Two of these, one each side of a target vehicle's housing, carry a crosswise bridge with a post and a figure on it, and swing it back by 90 degrees. From the tilt axis, the bridge's underside, which is welded to their top edges, is 134 mm up and runs from 61 to 145 ahead; at the axis each is driven by an 80 mm hub with six M6 threads on a 62 mm circle, one of them straight ahead of the axis, on a shaft of 25. On the right, a 3 mm sensor lead in a 14 mm grommet passes through 71 ahead and 111 up, is clipped with an M4 screw at 35 ahead and 46 up, and plugs into the shaft's end, where a tool must reach it. They stand in the open under stray rifle fire from 100 m, the drive can put 220 N m on them, and 80 a year are needed.

Stray bullets set the thickness. Each cheek is a flat piece of 8 mm wear steel, 450 HB, cut by laser.

The outline is the shortest one round its neighbours: an arc of 48 mm radius about the axis, 8 mm outside the hub, and two straight edges that run from it to the bridge's corners. At its narrowest it is about 70 mm wide. If one cheek took the whole 220 N m, it would see 220,000 / (8 x 70² / 6) = 34 MPa, so strength asks for nothing more.

Six 6.6 mm holes match the hub's threads. A 25 mm hole in the middle lets a key reach the lead's connector at the shaft's end. One hole of 14 takes the grommet and one of 4.5 the clip's screw.

The left side has no lead, but it gets the same piece. One drawing and one cutting program then serve both.

CAD program (FreeCAD, mm):

```python
"""Cheek. The origin is on the tilt axis; X points astern, so places ahead are negative, and Y points up."""

import math
import FreeCAD as App
import Part
from FreeCAD import Vector

HULL_L = 880
CLEAR = {2.5: 2.9, 3: 3.4, 4: 4.5, 5: 5.5, 6: 6.6, 8: 9, 10: 11}
STUB_D = 25
PIVOT_Y, PIVOT_Z = 123, 457
CRADLE_T = 8
CHEEK_R = 48
BRIDGE_Z, BRIDGE_D = 591, 84
TILT_HUB_PCD = 62
TILT_HUB_BOLTS = 6
CHEEK_HOLE, CHEEK_CLIP, LEAD_HOLE = (52, 568), (88, 503), 14
POST_Y = 20


def polar(r, angle):
    return r * math.cos(math.radians(angle)), r * math.sin(math.radians(angle))


def circle_of(diameter, count, start=0):
    return [polar(diameter / 2, start + 360 * k / count) for k in range(count)]


def holes(part, points, d):
    """Through holes in the part."""
    return part.cut([Part.makeCylinder(d / 2, 2 * HULL_L, Vector(x, y, -HULL_L)) for x, y in points])


TILT_HUB_SCREWS = circle_of(TILT_HUB_PCD, TILT_HUB_BOLTS)


def from_pivot(y, z):
    return y - PIVOT_Y, z - PIVOT_Z


tops = [from_pivot(POST_Y + s * BRIDGE_D / 2, BRIDGE_Z) for s in (-1, 1)]
touch = [polar(CHEEK_R, math.degrees(math.atan2(z, y) - s * math.acos(CHEEK_R / math.hypot(y, z)))) for s, (y, z) in zip((-1, 1), tops)]

outline = Part.makePolygon([Vector(*p) for p in (touch[1], tops[1], tops[0], touch[0])])
arc = Part.Arc(Vector(*touch[0]), Vector(0, -CHEEK_R), Vector(*touch[1])).toShape()
cheek = Part.Face(Part.Wire(outline.Edges + [arc])).extrude(Vector(0, 0, CRADLE_T))
cheek = holes(cheek, [(0, 0)], STUB_D)  # passes the key for the lead's connector
cheek = holes(cheek, TILT_HUB_SCREWS, CLEAR[6])
cheek = holes(cheek, [from_pivot(*CHEEK_HOLE)], LEAD_HOLE)
cheek = holes(cheek, [from_pivot(*CHEEK_CLIP)], CLEAR[4])

result = cheek
Part.show(result)
```
